An electric actuator raises a scrubbing deck by pulling on two links at once. This cross piece joins the links and takes the pull.

- The links' inner faces stand 164.6 mm apart. Each link is 6 mm thick and has a 9 mm hole for an M8 screw from outside.
- The actuator's eye sits in the middle. It is 20 mm wide, with a slot 14.2 mm across in which the piece must slide and turn a few degrees.
- The eye must not wander sideways by more than half a millimetre.
- Load: under 1,030 N in a normal lift, 1,500 N if the actuator stalls.
- Damp air above a wet brush.
- 200 a year.

Bright round bar already has the size and surface that the eye needs, so I take 14 mm C45, cut it to 164.6 mm and leave its outside alone. Each end is tapped M8, 14 mm deep. A 16 mm screw through the link reaches 10 mm into it.

Two grooves take clips on either side of the eye, each 0.2 mm clear of it, so the pull stays central. They are also the weakest places. In a stall the bar bends there with 750 N x 72.1 mm = 54 N m, and on the 12 mm core that makes 319 MPa. Mild steel would yield; drawn C45 holds. A normal lift gives about two thirds of that.

Zinc plating keeps the damp off. Small chamfers at the ends help the bar through the slot.

CAD program (FreeCAD, mm):

```python
"""Lift bar."""

import FreeCAD as App
import Part
from FreeCAD import Vector

LINK_T = 6
EAR_X = 75
BAR_D = 14
EYE_WIDE = 20
SIDES = (1, -1)


def groove(shape, d, z0, z1):
    ring = Part.makeCylinder(d, z1 - z0, Vector(0, 0, z0))
    core = Part.makeCylinder(d / 2, z1 - z0, Vector(0, 0, z0))
    return shape.cut(ring.cut(core))


def tapped(shape, d, deep, top, way=-1):
    """A blind tapped hole on the axis: the thread, then three pitches of the drill."""
    start, direction = Vector(0, 0, top), Vector(0, 0, way)
    thread = Part.makeCylinder(d / 2, deep, start, direction)
    drill = Part.makeCylinder(TAP_DRILL[d] / 2, deep + 3 * PITCH[d], start, direction)
    return shape.cut(thread).cut(drill)


PITCH = {3: 0.5, 4: 0.7, 5: 0.8, 6: 1, 8: 1.25, 12: 1.75}
TAP_DRILL = {3: 2.5, 4: 3.3, 5: 4.2, 6: 5, 8: 6.8}
LINK_X = EAR_X + LINK_T + 1.3  # the links' inner faces
BAR_GROOVES = [(12, *sorted((s * (EYE_WIDE / 2 + 0.2), s * (EYE_WIDE / 2 + 1.7)))) for s in SIDES]

half = LINK_X

part = Part.makeCylinder(BAR_D / 2, 2 * half, Vector(0, 0, -half))
part = part.makeChamfer(0.5, [e for e in part.Edges if isinstance(e.Curve, Part.Circle)])
for s in SIDES:
    part = tapped(part, 8, 14, s * half, -s)
for size in BAR_GROOVES:
    part = groove(part, *size)

result = part
Part.show(result)
```
